A video transmitter inside a quadcopter takes 9 W, nearly all of which turns to heat. Cool it from its top face. Datum: the middle of that face, x to the right.

- Face: 32.5 mm across by 30.5 mm along the flight direction.
- Threads: M1.6, 5 mm deep, on a 25.5 mm square. The screws are 6 mm long with 3 mm heads.
- A 0.5 mm thermal pad lies between.
- Battery leads cross 7.5 mm above the middle of the face and dip to a little over 6 mm at its front edge.
- Motor wires run lengthwise beyond x = -10.8, with their underside about 4 mm above the face.
- Air passes from front to back in flight.
- One per aircraft, 2,000 a year.

Air runs front to back, so the fins do too, and that makes a constant section: a 6063-T6 profile sawn to 30 mm, drilled and anodised black.

Seven fins, 1.2 mm thick with 2.1 mm gaps, stand on a 2 mm base. They end 10.5 mm from the middle. That clears the screw heads by 0.75 mm and leaves a low shelf, over which the motor wires pass. With the pad the top is 6 mm above the face, which keeps it just under the battery leads at the front edge. The screws keep 3.5 mm in the thread.

The fins add 7 x 2 x 3.5 x 30 = 1,470 mm2 to a flat plate's 900. At an assumed 50 W/m2K in flight, 9 W through 2,370 mm2 means about 76 K above the air if no other face helps. That is hot, so it must be tested, and the transmitter should not run long on the ground.

CAD program (CadQuery, mm):

```python
"""Heatsink. The origin is the middle of its underside, 0.5 mm above the transmitter's face, as the thermal pad lies between."""

import cadquery as cq

M16_CLEAR = 1.8
VIDEO_PITCH = 25.5
SINK_W = 30
SINK_L = 30
SINK_BASE = 2
SINK_H = 5.5
FINS = 7
FIN_T = 1.2
FIN_PITCH = 3.3


sink = (
    cq.Workplane("XY")
    .box(SINK_W, SINK_L, SINK_BASE, centered=(True, True, False))
    .faces(">Z")
    .workplane()
    .rarray(FIN_PITCH, 1, FINS, 1)
    .rect(FIN_T, SINK_L)
    .extrude(SINK_H - SINK_BASE)
    .faces("<Z")
    .workplane()
    .rarray(VIDEO_PITCH, VIDEO_PITCH, 2, 2)
    .hole(M16_CLEAR)
)

result = sink
```
